- Carries the front bearings of four lower straightening rolls. When it is taken off, the rolls must draw out to the front while the frame stays put.
- Datum: the strip's level and the middle of the roll bank.
- It stands in a notch of a 25 mm side plate: 228 mm wide, floor 52 mm below the strip, corner radius 5 mm. The plate has M10 threads at 70 mm on either side, 67 mm below the strip.
- Bearings: needle cups, 32 mm outside and 24 mm wide, at 28 and 84 mm on either side, 24 mm below the strip. Their outer ends are level with the plate's outer face, and they are changed from outside.
- A bronze wear plate, 210 x 38 x 5 mm with 10 mm corners, must be held on the inner side, standing 4 mm proud.
- Load: up to 8.3 kN down on each bearing.
- The notch opens upward into a window, whose floor is 2 mm below the strip's level. Nothing may rise above that floor: the cheek that carries the upper rolls moves in the window, and comes down to the strip's level, or a little lower when it is tilted.
- 60 a year.

The rolls push down, so the bar stands with its foot on the notch's floor, and the screws only hold it in. Even 8.3 kN on all four bearings presses the foot with about 6 MPa.

The body is 25 mm thick like the side plate and fills the notch with 0.02 mm of play at each end. Its lower corners have 6 mm radii, to clear the notch's 5 mm. In front, a 10 mm flange reaches 28 mm below the notch and takes two M10 screws.

Four bores for the cups go straight through body and flange, so bearings can be pressed in and out from outside. They leave 24 mm of steel between neighbours and 12 mm below, where the load goes; above, 6 mm is enough.

A recess 1 mm deep in the inner face holds the wear plate without screws, since the rolls' ends keep it from coming out. I mill it from S355 flat bar, with foot and seats in one holding, because the rolls' height depends on that distance.

CAD program (FreeCAD, mm):

```python
"""Roll bar. It holds the front bearings of the lower straightening rolls, and stands in a notch of the side plate. With it off, the rolls draw out to the front"""

import FreeCAD as App
import Part
from FreeCAD import Vector

PRESS = 0.02
SLIP = 0.02
END_PLAY = 0.2
CLEAR = {4: 4.5, 5: 5.5, 6: 6.6, 8: 9, 10: 11, 12: 13.5, 14: 16, 16: 17.5}
ROLL_D = 48
ROLL_PITCH = 56
FRAME_T = 25
LOWER_X = [ROLL_PITCH * (k - 1.5) for k in range(4)]
WINDOW_Z = (-2, 184)
BACKUP_NEEDLE = (25, 32, 30)


def span(size):
    return tuple(sorted(size)) if isinstance(size, tuple) else (-size / 2, size / 2)


def plate(w, y, size, r, all_round=False):
    """A plate centred on X, with its two lower corners rounded, or all four."""
    low, high = span(size)
    box = Part.makeBox(w, y[1] - y[0], high - low, Vector(-w / 2, y[0], low))
    middle = (y[0] + y[1]) / 2
    edges = [e for e in box.Edges
             if abs(e.Vertexes[0].Z - e.Vertexes[1].Z) > 1e-6
             and (all_round or e.CenterOfMass.y < middle)]
    return box.makeFillet(r, edges)


def drill(d, size, at):
    low, high = span(size)
    return [Part.makeCylinder(d / 2, high - low, Vector(x, y, low)) for x, y in at]


ROLL_AT = [(x, -ROLL_D / 2) for x in LOWER_X]
NEEDLE_W = 24
CUP_SEAT = BACKUP_NEEDLE[1] - PRESS
THRUST_H = 38
THRUST_SUNK = FRAME_T - NEEDLE_W
ROLL_BAR_W, ROLL_BAR_FOOT, ROLL_BAR_FLANGE, ROLL_BAR_SCREWS = 228, -52, (-80, 10), [(-70, -67), (70, -67)]


def needle_seats(s, at):
    """Plain bores for the needle cups, and the recess for the thrust plate in the inner face, which is on the side s."""
    play = 2 * END_PLAY
    w, h = (len(at) - 1) * ROLL_PITCH + ROLL_D - 6 + play, THRUST_H + play
    y = at[0][1]
    recess = plate(w, (y - h / 2, y + h / 2), (s * FRAME_T / 2, s * (FRAME_T / 2 - THRUST_SUNK)), 10, all_round=True)
    return drill(CUP_SEAT, 3 * FRAME_T, at) + [recess]


half, (low, t) = ROLL_BAR_W / 2 - SLIP, ROLL_BAR_FLANGE
bar = plate(2 * half, (ROLL_BAR_FOOT, WINDOW_Z[0]), FRAME_T, 6)
flange = plate(2 * half, (low, WINDOW_Z[0]), (FRAME_T / 2, FRAME_T / 2 + t), 6)
p = bar.fuse(flange).removeSplitter()
for tool in needle_seats(-1, ROLL_AT) + drill(CLEAR[10], (FRAME_T / 2, FRAME_T / 2 + t), ROLL_BAR_SCREWS):
    p = p.cut(tool)

result = p.removeSplitter()
Part.show(result)
```
